A gear motor hangs under a lift frame between two upright side members, 80 a year, which must reach round a fixed 75 mm base rail while the frame rises by 25 mm. Taking the frame rail's underside and inner face as datum, the base rail's inner face is 30 mm outward and it lies 98 to 173 mm down when the frame is low; the motor's plate, 186 mm wide and 12 mm thick, has its top 377 mm down and runs from 62 mm inward to 108 mm outward, a chain guard is screwed on 113 mm outward and 357 mm down, and the chain pulls with 3.1 kN, 57° upward along the lane, 138 mm outward and 287 mm down. The motor stands on 18 mm feet, its inner M8 nuts 42 mm inward must be reached from the side, and an M8 bolt 11 mm over the plate shifts it to tension the chain.

The base rail stands between the frame and the motor, so each cheek is a hook. A neck 95 mm wide passes the rail at 10 mm, and a foot 188 mm long reaches out under it. With the frame up, the foot still stays 59 mm below the rail, so no finger is caught.

The chain's upward part, 2.6 kN, acts 165 mm from the neck's middle. In 10 mm plate each neck bends with 2600 × 165 / 2 / (10 × 95² / 6) = 14 N/mm², so S235 will do. Sideways the plates are slender, and need webs between them.

At the top, a tongue rises 39 mm beside the frame rail. It gives a weld on the rail's side as well as underneath.

A 60 × 26 mm window lets a spanner reach the motor's inner nuts. An M8 thread takes the tensioning bolt, and an M6 thread in the foot's front edge holds the guard.

Laser cutting gives outline and window at once. The threads follow, and paint after welding.

CAD program (OpenSCAD, mm):

```openscad
/* Cradle cheek. The origin lies amid its thickness, on the motor plate's top:
   377 below the frame rail's underside and 23 outward of its inner face. y runs inward, z up. */

$fn = 96;
eps = 0.01;

M6 = [6, 1];  // ISO 261: diameter, pitch
RUN_OUT = 3;  // pitches of core hole under a blind thread
DRILL_POINT = 118;  // the drill's angle
BLIND_M6 = 12;  // depth of thread
FINGER_GAP = 25;  // ISO 13854: what a closing gap leaves for a finger
TUBE = 75;
FLAT_TUBE = 45;  // height of the 75 x 45 tube
FLAT_WALL = 3;
BASE_W = 830;
BASE_TOP = 534;
CROSS_L = BASE_W - 2 * TUBE;
LIFT_BODY_H = 57;
ROD_SOCKET = [40, 18, 2];  // recess for a lift cylinder's piston rod: length, width, depth
LIFT_ROD_OUT = FINGER_GAP + ROD_SOCKET[2];
CYLINDER_PLATE = [140, 75, 6];
ROD_PLATE = [155, 75, 10];
CYLINDER_Z = BASE_TOP + CYLINDER_PLATE[2];
ROD_PLATE_Z = CYLINDER_Z + LIFT_BODY_H + LIFT_ROD_OUT - ROD_SOCKET[2];
LIFT_UNDER = ROD_PLATE_Z + ROD_PLATE[2];
LIFT_TOP = LIFT_UNDER + FLAT_TUBE;
LIFT_W = 770;
LIFT_CROSS_L = LIFT_W - 2 * TUBE;
HELICAL_GEAR_MOTOR_H = 90;  // output shaft's height
MOTOR_Z = 345;
CRADLE_Y = -333;
CRADLE_TOP = MOTOR_Z - HELICAL_GEAR_MOTOR_H;
CHEEK_T = 10;
CHEEK_Z = CRADLE_TOP - 20;
CHEEK_BACK = -235;
CHEEK_WINDOW = [60, 26];  // for the spanner, at the motor's inner nuts
CHEEK_WINDOW_AT = [50, 25];
CHEEK_WINDOW_R = 6;
CHEEK_NECK = -CROSS_L / 2 + 10;
CHEEK_BEVEL = 27;
TENSION_Z = CRADLE_TOP + 11;
GUARD_Y = -423;
GUARD_LOW_SCREW_Z = CRADLE_TOP + 20;

inner = -LIFT_CROSS_L / 2;
top = LIFT_TOP - 2 * FLAT_WALL;

// The tap drill of a thread.
function core(size) = size[0] - size[1];

// Blind thread along +z, with the core hole and the drill's point beyond it.
module tap(size, length) {
    r = core(size) / 2;
    depth = length + RUN_OUT * size[1];
    rotate_extrude()
        polygon([
            [0, -eps], [size[0] / 2, -eps], [size[0] / 2, length],
            [r, length], [r, depth], [0, depth + r / tan(DRILL_POINT / 2)]
        ]);
}

module rounded_rectangle(size, r) {
    offset(r = r)
        square([size[0] - 2 * r, size[1] - 2 * r], center = true);
}

// reaches round the base rail
module cheek_profile() {
    difference() {
        translate([-CRADLE_Y, -CRADLE_TOP])
            polygon([
                [GUARD_Y, CHEEK_Z], [CHEEK_BACK, CHEEK_Z],
                [CHEEK_BACK, top - CHEEK_BEVEL], [CHEEK_BACK - CHEEK_BEVEL, top],
                [inner, top], [inner, LIFT_UNDER],
                [CHEEK_NECK, LIFT_UNDER], [CHEEK_NECK, MOTOR_Z + 40],
                [GUARD_Y, CHEEK_Z + 60]
            ]);
        translate(CHEEK_WINDOW_AT)
            rounded_rectangle(CHEEK_WINDOW, CHEEK_WINDOW_R);
    }
}

module cheek() {
    difference() {
        rotate([90, 0, 90])
            linear_extrude(height = CHEEK_T, center = true)
                cheek_profile();
        translate([0, 0, TENSION_Z - CRADLE_TOP])
            rotate([0, 90, 0])
                cylinder(d = 8, h = CHEEK_T + 2 * eps, center = true);
        translate([0, GUARD_Y - CRADLE_Y, GUARD_LOW_SCREW_Z - CRADLE_TOP])
            rotate([-90, 0, 0])
                tap(M6, BLIND_M6);
    }
}

cheek();
```
